This part carries a quadcopter's camera and is also its landing gear; 40,000 a year. It must come off the belly by hand. Origin: craft's centre, nose to -x, z up.

- Belly: flat at z = -12.3. Two openings at x = -15, 9.4 mm long, span y = 22.9 to 25.2 on each side, with catch ledges facing up at z = -8.5.
- Ground: 33.2 mm below the origin, with the nose 2 degrees up.
- Recorder board: x = -37 to 6, 25 mm wide, underside at z = -17.3, screws from below at (0, ±15.6).
- Lens head: 6 mm square, lens front at (-58, 0, -17.8), looking 15 degrees down.
- Memory card: 11 mm wide, leaves toward the tail at z = -16.
- Lamp and button: under the board at (-34, ±10.5), to be seen and reached.

A separate lid closes the top. One skid may take the whole landing load of 3.9 N. The tool may have one side core.

Legs and camera case share one moulding in PA6-GF30, which is stiff enough for thin legs and still lets a latch bend. The case walls are 0.9 mm and the legs 2 mm.

Each skid is an arched leg with a long runner, splayed 17 degrees outward to the rear for a wide stance. With 3.9 N at the heel, the leaning runner sees 3.9 x 69 x (0.5 / 6.3 + 0.87 / 30) = 29 MPa at the knee.

For release by hand, a 9 mm tab is cut free in each side wall by two slots. Its square barb overlaps the ledge by 0.6 mm, with 0.2 mm of room above it. A finger presses about 4 mm above the root, which strains it by 3 x 0.9 x 0.6 / (4 x 25.1) = 1.6 %; its life is to be tested.

The lens window is the only opening in a side wall that is closed all round, so it takes the side core. The card slot and the slots beside the tabs are open at the top and need none. Above each leg's root only the upper mould half can form the outside of the tray's wall. Leaning 2 degrees outward toward the top, like the rest of the wall, it would hook there by about 0.1 mm over a height of up to 3.7 mm. So that strip is thickened to as much as 1.1 mm at the leg, and leans 1 degree inward toward the top. Roots of ribs, bosses and legs are rounded at 0.45 mm.

The part in CadQuery (millimetres):

```python
"""Skid unit."""

import math
import cadquery as cq

SEAM_Z, NOSE_UP = 33.2, 2  # how it rests on its skids
DRAFT, SHUT_OFF = 1, 3  # on walls, and in windows where the mould's halves shut on each other
PAD_Z = -12.3
TRAY_PLAN = [(8, 25), (-23, 25), (-42, 15)]
NOSE_X, NOSE_R = -50.5, 13  # the round collar over the lens
CASE_WALL = 0.9
ROOT_R = CASE_WALL / 2  # in the inside corners of walls, ribs and legs
TRAY_FLOOR, TRAY_EDGE_R = -19.5, 2.5
SNOUT = [(-22, PAD_Z), (-61, PAD_Z), (-58.5, -22), (-54, -24), (-22, TRAY_FLOOR + 0.5)]
SNOUT_HALF = (8.5, 6)
SKID_AT, SKID_SPLAY, SKID_T = (-56, 28), 17, 2
SKID_ARCH = [(2.2, -37), (-3.2, -26.5), (-19, -13.5)]  # across the skid and up, middle of its thickness
SKID_TOE, SKID_HEEL, SKID_TIP, SKID_KNEE, SKID_HIP = (-2.5, -35.4), (103, -32), (110, -27.8), (34, -25.8), (8, -13)
CAMERA_Z = -17.3
CAMERA_T = 0.8
CAMERA_HALF = 12.5
CAMERA_SCREW = (0, 15.6)
CAMERA_POST = (-30, 10.5)
CAMERA_EYES = [((-34, 10.5), 1.6), ((-34, -10.5), 2)]  # over its status lamp and its button
LENS_AT, LENS_DOWN, LENS_WINDOW = (-58, 0, -17.8), 15, 7
LENS_L = 2.5
HEAD_W = 6
HEAD_L = 3.5
CARD_W = 11
CARD_Z = CAMERA_Z + CAMERA_T + 0.3
TRAY_RIBS = [(-39.5, 4), (-24.5, CAMERA_HALF + 0.5)]  # they tie the two legs' roots together: x, and half the gap for ribbon or recorder
LID_T, LID_PLAY = 0.8, 0.15
TAB_X, TAB_W, TAB_SLOT, TAB_ROOT = -15, 9, 1.2, -18  # a tab in each side wall of the tray; squeezing the two frees the skid unit
TAB_LEDGE = -8.5
TAB_BARB = 0.65
TAB_HEAD = 2
TAB_ROOM = 0.2  # between barb and ledge while the tray lies against the belly
RIB = 0.9
CLEARANCE = 1.6
HEAD_BORE = 3
WELL_D = 4.5
SKID = cq.Location((*SKID_AT, 0), (0, 0, SKID_SPLAY))
LENS = cq.Location(LENS_AT, (0, -LENS_DOWN, 0))  # +x runs back from the front of the lens
SLOPE, SHUT_SLOPE = math.tan(math.radians(DRAFT)), math.tan(math.radians(SHUT_OFF))


def both(*points):
    """Each point and its twin on the other side."""
    return [(x, side * y) for x, y in points for side in ((1, -1) if y else (1,))]


def post(radius, z0, z1):
    """A round boss: of that radius at z0, and wider by the draft toward z1."""
    height = abs(z1 - z0)
    ends = [radius, radius + SLOPE * height][:: 1 if z1 > z0 else -1]
    return cq.Workplane(obj=cq.Solid.makeCone(*ends, height, cq.Vector(0, 0, min(z0, z1)), cq.Vector(0, 0, 1)))


def pins(points, diameter, z0, z1):
    """Straight pins for holes."""
    return cq.Workplane("XY", origin=(0, 0, z0)).pushPoints(points).circle(diameter / 2).extrude(z1 - z0)


def inset(points, gap):
    """A chain of lines, each moved to its left by the gap."""
    legs = []
    for a, b in zip(points, points[1:]):
        way = (b - a).normalized()
        aside = cq.Vector(-way.y, way.x) * gap
        legs.append((a + aside, b + aside, way))
    corners = [b + u * ((c - b).cross(v).z / u.cross(v).z) for (_, b, u), (c, _, v) in zip(legs, legs[1:])]
    return [legs[0][0], *corners, legs[-1][1]]


def drafted(plan, z0, z1, slope, less=0):
    """A piece with flat leaning walls: of that outline, drawn in by so much, at z0, and wider by the slope toward z1."""
    ring = [cq.Vector(*p) for p in (plan[-1], *plan, plan[0])]
    a, b = (
        [cq.Vector(p.x, p.y, z) for p in inset(ring, gap)[1:-1]]
        for z, gap in ((z0, less), (z1, less - slope * abs(z1 - z0)))
    )
    sides = [[a[i - 1], a[i], b[i], b[i - 1]] for i in range(len(plan))]
    faces = [cq.Face.makeFromWires(cq.Wire.makePolygon(points, close=True)) for points in (a, b, *sides)]
    return cq.Workplane(obj=cq.Solid.makeSolid(cq.Shell.makeShell(faces)))


def block(xs, ys, z0, z1, slope=SLOPE):
    """A rib or a pocket: of that size at z0, and wider by the draft toward z1."""
    (x0, x1), (y0, y1) = sorted(xs), sorted(ys)
    return drafted([(x0, y0), (x1, y0), (x1, y1), (x0, y1)], z0, z1, slope)


def about(middle, width):
    return middle - width / 2, middle + width / 2


def new_edges(body, *pieces):
    """The edges of a body that none of its pieces had."""
    old = cq.Compound.makeCompound([edge for piece in pieces for edge in piece.edges().vals()])
    return body.newObject(
        [e for e in body.edges().vals() if cq.Vertex.makeVertex(*e.positionAt(0.45).toTuple()).distance(old) > 1e-3]
    )


TAB_LEAN = math.tan(math.radians(2 * DRAFT))
TAB_Y = TRAY_PLAN[0][1] + TAB_LEAN * (TAB_LEDGE - PAD_Z)  # a tab's outer face under its barb


def skid_arch(out):
    """Three points of the leg's arch in the skid's own frame, moved outward from the middle of its thickness."""
    middle = cq.Edge.makeThreePointArc(*(cq.Vector(y, z) for y, z in SKID_ARCH))
    return [(middle.positionAt(t) + middle.tangentAt(t).cross(cq.Vector(0, 0, out))).toTuple()[:2] for t in (0, 0.5, 1)]


def skid_band(inner, outer):
    """The arch between two distances from its middle, along the whole skid."""
    a, b = skid_arch(inner), skid_arch(outer)
    return (
        cq.Workplane("YZ", origin=(-10, 0, 0))
        .moveTo(*a[0])
        .threePointArc(a[1], a[2])
        .lineTo(*b[2])
        .threePointArc(b[1], b[0])
        .close()
        .extrude(130)
    )


def skid_outline():
    corners = [SKID_TOE, SKID_HEEL, SKID_TIP, SKID_KNEE, (SKID_KNEE[0] - 2, SKID_HIP[1]), SKID_HIP]
    sketch = cq.Sketch().polygon([*corners, corners[0]])
    for corner, radius in ((SKID_TOE, 4), (SKID_KNEE, 4), (SKID_TIP, 0.5), (SKID_HEEL, 5)):
        sketch = sketch.vertices(cq.selectors.NearestToPointSelector((*corner, 0))).fillet(radius).reset()
    return sketch


def over_floor():
    """All that lies above the floor."""
    return (
        cq.Workplane("XY", origin=(0, 0, -SEAM_Z))
        .box(300, 300, 60, centered=(True, True, False))
        .rotate((0, 0, 0), (0, 1, 0), -NOSE_UP)
    )


def skid():
    leg = (
        cq.Workplane("XZ", origin=(0, 30, 0))
        .placeSketch(skid_outline())
        .extrude(60)
        .intersect(skid_band(-SKID_T / 2, SKID_T / 2))
    )
    return cq.Workplane(obj=leg.val().moved(SKID)).intersect(over_floor())


def wall_over_leg():
    """The tray's wall above the right leg's root, back to the tab's slot: the upper mould half forms its outside, so it leans inward toward the top."""
    slot = TAB_X - (TAB_W + TAB_SLOT) / 2
    plan = [(slot, TRAY_PLAN[0][1]), *TRAY_PLAN[1:], (TRAY_PLAN[-1][0], 0), (slot, 0)]
    strip = drafted(plan, PAD_Z, TRAY_FLOOR, SLOPE)
    return strip.intersect(skid_band(0.2 - SKID_T / 2, 3 * SKID_T).val().moved(SKID))  # its foot ends within the leg


def camera_hull(wall=0):
    """Tray and snout of the camera case; with a wall, the room inside."""
    top = PAD_Z + bool(wall)
    plan = [*TRAY_PLAN, *((x, -y) for x, y in TRAY_PLAN[::-1])]
    tray = drafted(plan, top, TRAY_FLOOR + wall, -TAB_LEAN, wall).faces("<Z").edges().fillet(TRAY_EDGE_R - wall)

    side = inset([cq.Vector(*p) for p in SNOUT[1:]], wall)
    lean = (side[0].x - side[1].x) / (side[0].y - side[1].y)
    profile = [
        (SNOUT[0][0], top),
        (side[0].x + lean * (top - side[0].y), top),
        *((p.x, p.y) for p in side[1:-1]),
        (SNOUT[-1][0], side[-1].y),
    ]
    (wide, narrow), chin = SNOUT_HALF, SNOUT[3][1] - 1
    section = [(wide - wall, top), (wall - wide, top), (wall - narrow, chin), (narrow - wall, chin)]
    snout = (
        cq.Workplane("XZ", origin=(0, 20, 0))
        .polyline(profile)
        .close()
        .extrude(40)
        .intersect(cq.Workplane("YZ").polyline(section).close().extrude(-70))
    )
    snout = (
        snout.edges()
        .filter(lambda e: e.Center().z < top - 0.1 and e.Center().x < SNOUT[0][0] - 0.1)
        .fillet(2 - wall)
    )
    return tray.union(snout)


def lens_window(length=8):
    near, far = (
        cq.Sketch().rect(LENS_WINDOW + 2 * g, LENS_WINDOW - 0.4 + 2 * g).vertices().fillet(1.5 + g)
        for g in (0, SLOPE * length)
    )
    return (
        cq.Workplane("YZ", origin=(LENS_AT[0] + 0.8, 0, LENS_AT[2]))
        .placeSketch(near, far.moved(cq.Location(cq.Vector(0, 0, -length))))
        .loft(ruled=True)
    )


def tab_slots():
    """A slot in the tray's wall on each side of a tab."""
    return [block(about(x, TAB_SLOT), (way * (TAB_Y - 3), way * (TAB_Y + 1)), TAB_ROOT, PAD_Z + 1, SLOPE / 2) for x in about(TAB_X, TAB_W + TAB_SLOT) for way in (1, -1)]


def tab():
    """The right tab's upper end: the wall runs on into the belly, and ends in a barb with a lead-in and a square back."""
    face, back = TRAY_PLAN[0][1], TAB_LEDGE + TAB_ROOM
    top = back + TAB_HEAD
    profile = [
        (face - CASE_WALL, PAD_Z),
        (face, PAD_Z),
        (TAB_Y, back),
        (TAB_Y + TAB_BARB, back),
        (TAB_Y + TAB_BARB, back + 0.4),
        (TAB_Y - 0.2, top),
        (face - CASE_WALL + TAB_LEAN * (top - PAD_Z), top),
    ]
    width = TAB_W - 0.2
    return cq.Workplane("YZ", origin=(TAB_X - width / 2, 0, 0)).polyline(profile).close().extrude(width)


def card_slot():
    return block(about(TRAY_PLAN[0][0], 3), about(0, CARD_W + 0.8), CARD_Z - 0.2, PAD_Z + 1, SHUT_SLOPE)


HEAD_X = LENS_AT[0] + (LENS_L + HEAD_L / 2) * math.cos(math.radians(LENS_DOWN))  # the middle of the lens head


def make_skid_unit():
    floor = TRAY_FLOOR + CASE_WALL

    inside = cq.Workplane("XY")
    for x, y in both(CAMERA_SCREW):
        inside = inside.union(post(WELL_D / 2 + 0.2, CAMERA_Z, TRAY_FLOOR).translate((x, y, 0)))
    for x, y in both(CAMERA_POST):
        inside = inside.union(post(0.7, CAMERA_Z, TRAY_FLOOR - 3).translate((x, y, 0)))
    for x, gap in TRAY_RIBS:
        rib = block(about(x, RIB), about(0, 60), PAD_Z - LID_T - LID_PLAY, -26, SLOPE / 2)
        inside = inside.union(rib.cut(block(about(x, 2 * RIB), about(0, 2 * gap), CAMERA_Z - 0.15, 0)))
    cradle = block(about(HEAD_X, 1.2), about(0, 20), LENS_AT[2] + 2, -26)  # the lens head's cradle
    head = cq.Workplane("XY").box(2 * HEAD_L, HEAD_W + 0.1, 2 * HEAD_W).val()
    inside = inside.union(cradle.cut(head.moved(LENS * cq.Location((LENS_L + HEAD_L / 2, 0, HEAD_W / 2)))))

    hollow = camera_hull(CASE_WALL)
    room = hollow.cut(inside)
    room = (
        new_edges(room, hollow, inside)
        .filter(lambda e: SNOUT[3][1] <= e.positionAt(0.5).z <= floor + ROOT_R)
        .fillet(ROOT_R)  # the roots of ribs and bosses, and on up the walls
    )

    hull = camera_hull()
    collar = cq.Workplane("XY", origin=(NOSE_X, 0, PAD_Z - CASE_WALL)).circle(NOSE_R).extrude(CASE_WALL)
    unit = hull.union(collar)
    roots = new_edges(unit, hull, collar).edges("<Z")
    for side in (1, -1):
        crotch = (TRAY_PLAN[-1][0], side * SNOUT_HALF[0], (PAD_Z + TRAY_FLOOR) / 2)
        roots = roots.add(unit.edges(cq.selectors.NearestToPointSelector(crotch)))
    unit = roots.fillet(ROOT_R)  # under the collar, and where the snout meets the tray

    case = unit.union(wall_over_leg().mirror("XZ", union=True))
    skids = skid().mirror("XZ", union=True)
    unit = case.union(skids)
    unit = new_edges(unit, case, skids).filter(lambda e: e.Length() > 2 * SKID_T).fillet(ROOT_R)  # over and under each leg's root

    unit = unit.cut(room)
    for window in [lens_window(), *tab_slots()]:
        unit = unit.cut(window)
    unit = unit.union(tab().mirror("XZ", union=True))
    unit = unit.cut(pins(both(CAMERA_SCREW), HEAD_BORE, CAMERA_Z - RIB, TRAY_FLOOR - 1))
    unit = unit.cut(pins(both(CAMERA_SCREW), CLEARANCE, CAMERA_Z, TRAY_FLOOR))
    for at, d in CAMERA_EYES:
        unit = unit.cut(pins([at], d, floor + 0.5, TRAY_FLOOR - 2))
    return unit.cut(card_slot())


result = make_skid_unit()
```
